- Job: the threaded seat under a drone's body that takes the hand-turned stud locking a folding arm open.
- Datum: underside of the 2 mm lower body plate, z up. The plate fills z 0 to 2, and a nylon washer, 12 outside and 1 thick, lies on it from 2 to 3. Both have a 7.2 mm hole on the stud's axis.
- The arm slides over the washer's top face when it folds, so nothing may stand above z 3.
- The stud comes from above. It is M4 stainless with a 1 mm pointed end, and its tip reaches z -4.
- Load: up to 147 N of upward pull from the stud. Finger torque on the stud must not turn the part.
- The stud is screwed out and in at every fold, outdoors in dry weather.
- 600 a year.

The pull is upward, so the part goes in from below and bears on the plate with a flange 12 mm across and 4 mm thick. On the ring outside the 7.2 mm hole, 147 N makes about 2 MPa.

A 7 mm neck rises 2.7 mm. It fills the plate, centres the washer and stops 0.3 mm short of the sliding face. Its top edge has a 0.3 mm chamfer to find the hole.

The M4 thread runs through flange and neck, 6.7 mm in all. Less the stud's point, 5.7 mm engages, far more than the pull needs, and the extra length spreads the wear of daily use. The flange is bonded to the plate so that it can't turn.

It is 6061 bar, turned, tapped and parted off in one chucking, then anodised red so that the lock is easy to find. Aluminium threads wear against a stainless stud, so I would check them at service.

The part in build123d (millimetres):

```python
"""Lock nut."""

from build123d import *

LOW = (Align.CENTER, Align.CENTER, Align.MIN)
HIGH = (Align.CENTER, Align.CENTER, Align.MAX)
LEAD_IN = 0.3
LOCK_D = 4
LOCK_NUT_D, LOCK_NUT_T, LOCK_SPIGOT_D, LOCK_SPIGOT_H = 12, 4, 7, 2.7
bore = LOCK_D
flange = (LOCK_NUT_D, LOCK_NUT_T)
neck = (LOCK_SPIGOT_D, LOCK_SPIGOT_H)

with BuildPart() as bush:
    Cylinder(flange[0] / 2, flange[1], align=HIGH)
    Cylinder(neck[0] / 2, neck[1], align=LOW)
    chamfer(bush.edges().sort_by(Axis.Z)[-1], LEAD_IN)
    Cylinder(bore / 2, 2 * (flange[1] + neck[1]), mode=Mode.SUBTRACT)

result = bush.part
```
